Three insulated power cables enter a fuse holder from below. This piece encloses them under the base, keeps fingers out and lets cooling air in. Volume is 4,000 a year.

Datum: x from the centre, y rearward from the base's front, z up from the base's lower edge.
- Cables: centred at x 0 and ±78; conductors 13 to 23 mm across, plus insulation. The terminals press the conductors back against a face at y 78, so their centres lie from y 71.5 for the smallest to y 66.5 for the largest. The fitter adapts each opening on site with hand snips.
- Side walls: x 122 to 125, reaching down to z -6 between y 27 and 98. Each has a hole 3 mm wide and 4 mm high at y 89.5, z 8, and is screwed on after this piece is in place.
- Chassis: sides at x ±111.3 as far back as y 95, underside at z 2.7, back to y 123.
- Front shield, fitted last: 2.5 mm thick, with dovetail slots at x ±96.5, 5.2 mm high, 6.4 mm wide at the mouth and 9.4 at the top.
- Room: 250 mm wide, down to z -108, y 0 to 127.
- The terminals hold the cables, so it carries no cable load.

Cable sizes vary, so each opening has to grow on site. The floor has three concentric slits for each cable, centred at y 68.5, 1.2 mm wide, with outside diameters of 20, 27 and 34 mm. Four webs 1.5 mm wide hold each ring until the fitter snips them. A 13 mm conductor sits 3 mm behind that centre, so if it runs straight down, the 20 mm opening leaves only 0.5 mm for the thickness of its insulation. It needs the 27 mm opening, which leaves 4 mm; the gap in front of the cable stays under 10 mm, too narrow for a finger. A 23 mm conductor sits 2 mm in front of the centre, and the 34 mm opening leaves 3.5 mm. Uncut, the slits admit air through about 270 mm² a pole.

Partitions 2 mm thick give every cable its own bay. The outer walls and floor are 2.5 mm.

It needs no screws of its own. A post at each side has a peg that the side wall traps as it is screwed on. Two dovetail tongues hang the front edge on the shield, and two heels bear up against the chassis at the rear. The rim steps down to make room for the walls.

I injection mould it in flame-retardant PA6. Without glass the webs snip cleanly, and there is no load that would need it.

CAD program (CadQuery, mm):

```python
"""Shroud. z = 0 is its underside; the base's lower edge, the brief's z = 0, is at BOTTOM, 58 higher."""

from math import radians, tan
import cadquery as cq

DRAFT = 0.6
LEAN = tan(radians(DRAFT))
WALL = 2.5
PLAY = 0.2
HALF, MID, REAR = 125, 220, 123
BOTTOM = MID - 162
PITCH = 78
POLES = (-PITCH, 0, PITCH)
BARRIERS = (-PITCH / 2, PITCH / 2)
BACK = 98
CHASSIS_HALF, CHASSIS_END = 111.3, 159.3
STEP_Y = 27
STEP_DOWN = 6
SIDE_IN = HALF - 3
SNAP_Y, SNAP_Z, SNAP_W, SNAP_H = (8, 36, 89.5), (138.5, 154), 3, 4
DOVETAIL_X, DOVETAIL_H, SHROUD_FLOOR = 96.5, 5, 14
SHROUD_RIM = ((STEP_Y - 0.4, BOTTOM), (STEP_Y - PLAY, BOTTOM - STEP_DOWN), (BACK + PLAY, BOTTOM - STEP_DOWN), (BACK + 0.4, BOTTOM - 3))
CABLE_Y, KNOCK_OUTS, KNOCK_SLIT, KNOCK_WEB = 68.5, (34, 27, 20), 1.2, 1.5


def front(y):
    """Sketch plane in x and z; it extrudes toward the front."""
    return cq.Workplane("XZ", origin=(0, y, 0))


def side(x):
    """Sketch plane in y and z."""
    return cq.Workplane("YZ", origin=(x, 0, 0))


def level(z):
    """Sketch plane in x and y."""
    return cq.Workplane("XY", origin=(0, 0, z))


def rect(u0, u1, v0, v1, r=0):
    """A rectangle by its edges."""
    sketch = cq.Sketch().push([((u0 + u1) / 2, (v0 + v1) / 2)]).rect(abs(u1 - u0), abs(v1 - v0)).reset()
    return sketch.vertices().fillet(r).reset() if r else sketch


def dovetails(plane, z, grow=0):
    for x in (-DOVETAIL_X, DOVETAIL_X):
        root, tip, top = 3 + grow, 4.5 + grow, z + DOVETAIL_H + grow
        plane = plane.polyline([(x - root, z), (x + root, z), (x + tip, top), (x - tip, top)]).close()
    return plane


rim, peg = BOTTOM - STEP_DOWN, MID - SNAP_Z[1]
bays = list(zip((1.5 - HALF, *BARRIERS), (*BARRIERS, HALF - 1.5)))

shroud = level(BOTTOM).placeSketch(rect(-HALF, HALF, 0, REAR)).extrude(-BOTTOM, taper=DRAFT)
for x0, x1 in bays:  # a bay for each cable
    bay = rect(x0 + 1, x1 - 1, WALL, REAR - WALL, 1.5)
    shroud = shroud.cut(level(BOTTOM).placeSketch(bay).extrude(SHROUD_FLOOR - BOTTOM, taper=DRAFT))
shroud = shroud.cut(
    level(0).placeSketch(rect(3 - HALF, HALF - 3, 3, REAR - 3, 1.5)).extrude(SHROUD_FLOOR - WALL, taper=DRAFT)
)

# stepped rims
shroud = shroud.cut(
    side(0)
    .polyline([*SHROUD_RIM, (REAR, SHROUD_RIM[-1][1]), (REAR, BOTTOM)]).close()
    .polyline([(0, 0), (STEP_Y, 0), (STEP_Y - PLAY, DOVETAIL_H), (0, DOVETAIL_H)]).close()
    .extrude(HALF, both=True)
)

# groove in line with the back of the side wall
shroud = shroud.cut(
    front(BACK)
    .polyline([(HALF - 0.6, BOTTOM), (HALF + 1, BOTTOM), (HALF + 1, 0), (HALF - 0.6 - BOTTOM * LEAN, 0)]).close()
    .extrude(1.2)
)

# post between the chassis and the side wall
shroud = shroud.union(
    level(SHROUD_FLOOR)
    .placeSketch(rect(CHASSIS_HALF, SIDE_IN + 1.5, SNAP_Y[2] - 2, SNAP_Y[2] + 2))
    .extrude(peg + SNAP_H - SHROUD_FLOOR, taper=DRAFT)
)
shroud = shroud.cut(
    level(rim).placeSketch(rect(SIDE_IN - PLAY, HALF, SNAP_Y[2] - 3, SNAP_Y[2] + 3)).extrude(BOTTOM)
)

# its peg, over which the wall is screwed on
shroud = shroud.union(
    side(SIDE_IN - PLAY).center(SNAP_Y[2], peg).rect(SNAP_W - 0.4, SNAP_H - 0.4).extrude(WALL)
)

# heel under the chassis
shroud = shroud.union(
    level(SHROUD_RIM[-1][1])
    .placeSketch(rect(BARRIERS[1] - 0.9, BARRIERS[1] + 0.9, REAR - 12, REAR - 1))
    .extrude(MID - CHASSIS_END - SHROUD_RIM[-1][1], taper=DRAFT)
)

# the right half, mirrored
shroud = shroud.intersect(side(0).rect(2 * MID, 2 * MID).extrude(MID)).mirror("YZ", union=True)

shroud = shroud.union(dovetails(front(WALL), BOTTOM).extrude(WALL))
shroud = shroud.cut(dovetails(front(4), DOVETAIL_H, PLAY).extrude(4))

# knock-out rings, snipped out to suit the cable; air enters by their slits
rings = cq.Sketch().push([(x, CABLE_Y) for x in POLES])
for d in KNOCK_OUTS:
    rings = rings.circle(d / 2).circle(d / 2 - KNOCK_SLIT, mode="s")
for angle in (0, 90):
    rings = rings.rect(KNOCK_OUTS[0] + 1, KNOCK_WEB, angle=angle, mode="s")
shroud = shroud.cut(level(SHROUD_FLOOR).placeSketch(rings.reset()).extrude(-WALL - 1))

result = shroud
```
